A steel sealing band, 62 wide and 0.15 thick, is pulled along a linear axis with up to 32 N and must be held at both ends; 1,200 clamps a year. At each end the band lies on a metal face with two M3 threads, 40 apart across the band and 5 mm from the body's end, in a recess 70 wide. At one end that face is a sprung slide, which can move 1.5 mm either way along the axis. The band's top is up to 60.55 above the body's underside. In a crash the carriage's hood, its edge at 63, comes to 8.9 mm from the body's end, and the felt wiper inside it to 11.2 mm. The clamps are in plain view and get wiped.

Between a band at 60.55 and a hood at 63 there are 2.45 mm, so the clamp is a flat bar 2 thick and its screws must lie flush. Their low countersunk heads are 5.6 across and up to 1.65 high, of which the cone takes 1.3, so in a countersink only 5.6 wide they would stand up to 0.35 mm proud. The countersink is therefore 6.3 wide; it is 1.45 deep and leaves 0.55 mm of bar.

It is 10 long, which as fitted stops 1.2 short of the wiper in a crash, and 68 wide, so it covers the whole band with 1 mm to spare on each side of the recess. With the slide fully inward, the clamp on it would press 0.3 mm into the wiper in a crash, which the soft felt takes. The screws pass through the band itself, which therefore can't creep out if the grip slackens.

Stainless 304 matches the band and stands wiping without a coating. The bar is laser cut with 1.5 mm corners, then drilled and countersunk in a jig.

CAD program (build123d, mm):

```python
"""Band clamp. The origin is the middle of its underside, which lies on the band 5 mm from the body's end; x runs along the axis."""

from build123d import *

CLAMP_L, CLAMP_W, CLAMP_T, CLAMP_CORNER, CLAMP_HOLE_Y = 10, 68, 2, 1.5, 20
CLEAR = {3: 3.4, 4: 4.5, 5: 5.5, 6: 6.6}
CLAMP_SINK_D = 6.3  # sinks a DIN 965 TX M3 head, 5.6 wide and up to 1.65 high, flush


def level(z):
    return Plane.XY.offset(z)


with BuildPart() as clamp:
    with BuildSketch():
        RectangleRounded(CLAMP_L, CLAMP_W, CLAMP_CORNER)
    extrude(amount=CLAMP_T)
    with Locations(level(CLAMP_T)), GridLocations(0, 2 * CLAMP_HOLE_Y, 1, 2):
        CounterSinkHole(CLEAR[3] / 2, CLAMP_SINK_D / 2, counter_sink_angle=90)

result = clamp.part
```
